- Three of these cross the underside of a robot's body and hold up its battery.
- They fit between two sills, 60 x 30 mm box tubes lying flat, whose inner faces are 340 mm apart.
- Datum: the top of the sills. A floor sheet lies at that level, and the bearer supports it. The ground must stay 250 mm away, which leaves 60 mm below the datum.
- On the floor, two long bars run fore and aft, 105 mm either side of the middle, and cross all three bearers.
- Load: a 70 kg pack at three times its weight, 2.06 kN. The middle bearer takes five eighths of it, 1.3 kN, half under each bar.
- Stones and water from below; painted with the frame.
- 180 a year.

A bearer is a short beam with its loads close to its ends. Each bar presses with 0.64 kN, 65 mm from the sill, so the bending moment is only 42 N m. S235 box tube of 30 x 30 x 3, with its rounded corners, has a section modulus of about 2,480 mm3 and sees 17 MPa.

With so much in hand, height follows the surroundings. At 30 mm the tube is as deep as the sills, so no cross member hangs below them, though 60 mm was allowed. It still stands 30 mm below the floor sheet, where a stone that comes up between the sills can catch it. A flat top gives the floor sheet a seat to weld to.

Both ends are cut square at 340 mm and welded to the sills, which also closes them. One saw stop makes all three.

CAD program (OpenSCAD, mm):

```openscad
// Floor bearer, drawn along z from sill to sill; +y is up, and its top, at y = 15, lies at the datum.

$fn = 96;

HALF_W = 230;
RAIL_W = 60;
RAIL_H = 30;
TUBE_WALL = 3;
TUBE_R = 4;
CABIN_X = HALF_W - RAIL_W;

function tube_radius(wall) = max(TUBE_R, wall + 1);

module rounded_rectangle(w, h, r) {
    offset(r = r)
        square([w - 2 * r, h - 2 * r], center = true);
}

module box_tube(w, h, wall, length) {
    linear_extrude(height = length)
        difference() {
            rounded_rectangle(w, h, tube_radius(wall));
            rounded_rectangle(w - 2 * wall, h - 2 * wall, tube_radius(wall) - wall);
        }
}

box_tube(RAIL_H, RAIL_H, TUBE_WALL, 2 * CABIN_X);
```
